Please design the floor that carries the battery and the power board in a drone's glued frame. In mm: x aft from the nose, y from the centre line; the floor's underside is at z 27.

Two upright sides, 4 thick, have their inner faces at y ±47 from x 170 aft. Each has slots 24.2 long and 4.2 high at x 190, 307 and 385. A cross wall closes the bay at x 408.5. Ahead of x 170 a foam seat gives y ±44.1.

The battery, 180 x 78 and 2.4 kg, is centred at x 318. Two straps, 20 wide and 1.5 thick, pass round it and under the floor at x 262 and 352. The board stands on M3 posts on a 74 square centred at x 171. A pressure sensor, 16 long and 22 wide, is taped down at x 119.

Flight loads reach 3.5 g. 6,000 a year.

At 3.5 g the battery presses with 2.4 × 9.81 × 3.5 = 82 N on a floor that spans 94 mm. In 4 mm birch plywood, with 130 mm of its length left beside the window, and the load spread over the battery's 78 mm width, the stress is about 3.3 MPa, which is low for birch. Plywood also glues well to the sides and is cut by laser without tools.

Three tabs on each side, 24 mm long, fill the side walls' slots and set the floor's height while the glue dries. Ahead of x 170 the floor narrows to 88 mm and runs on to x 110 as a tray for the board and the sensor, so no separate bracket is needed.

Strap slots of 20.2 x 3.2 mm lie 40 mm from the centre, close to the battery's flanks, so the straps pull straight down. Four 3.4 mm holes take the posts' screws. Two windows, 50 x 44 and 56 x 50 mm, save about 14 g.

CAD program (build123d, mm):

```python
"""Frame floor. x and y are the brief's; z 0 is the floor's underside, which lies at z 27 in the drone."""

from build123d import *

PLY, SLOT_PLAY = 4, 0.2
FRAME_X = (170, 560)
FRAME_HALF = 47
TRAY_X = 110
TRAY_HALF = 44
FLOOR_TABS, FLOOR_TAB = (190, 307, 385), 24
BATTERY_X = 318
BATTERY = (180, 78, 92)
BATTERY_PLAY = 0.5
STRAP_X = (262, 352)
STRAP_WIDE = 20
BOARD_X = 171
BOARD_HOLES = 74
BATTERY_BAY = (BATTERY_X - BATTERY[0] / 2 - BATTERY_PLAY, BATTERY_X + BATTERY[0] / 2 + BATTERY_PLAY)
CUT = Mode.SUBTRACT


def corners(x, y):
    return [(i * x / 2, j * y / 2) for i in (-1, 1) for j in (-1, 1)]


def slots(centres, long, across):
    """Slots for the battery's straps, with play added to both sizes."""
    with Locations(*centres):
        Rectangle(long + SLOT_PLAY, across + SLOT_PLAY, mode=CUT)


def holes(centres, d):
    with Locations(*centres):
        Circle(d / 2, mode=CUT)


def window(x, y, long, high, r=8):
    with Locations((x, y)):
        RectangleRounded(long, high, r, mode=CUT)


def span(x, y):
    with Locations((sum(x) / 2, sum(y) / 2)):
        Rectangle(x[1] - x[0], y[1] - y[0])


with BuildPart() as floor:
    with BuildSketch() as outline:
        span((FRAME_X[0], BATTERY_BAY[1]), (-FRAME_HALF, FRAME_HALF))
        span((TRAY_X, FRAME_X[0]), (-TRAY_HALF, TRAY_HALF))
        with Locations(*[(x, 0) for x in FLOOR_TABS]):
            Rectangle(FLOOR_TAB, 2 * (FRAME_HALF + PLY))
        slots([(x, y * (BATTERY[1] / 2 + 1)) for x in STRAP_X for y in (-1, 1)], STRAP_WIDE, 3)
        holes([(BOARD_X + x, y) for x, y in corners(BOARD_HOLES, BOARD_HOLES)], 3.4)
        window(sum(STRAP_X) / 2, 0, 50, 44)
        window(BOARD_X, 0, 56, 50)
    extrude(outline.sketch, PLY)

result = floor.part
```
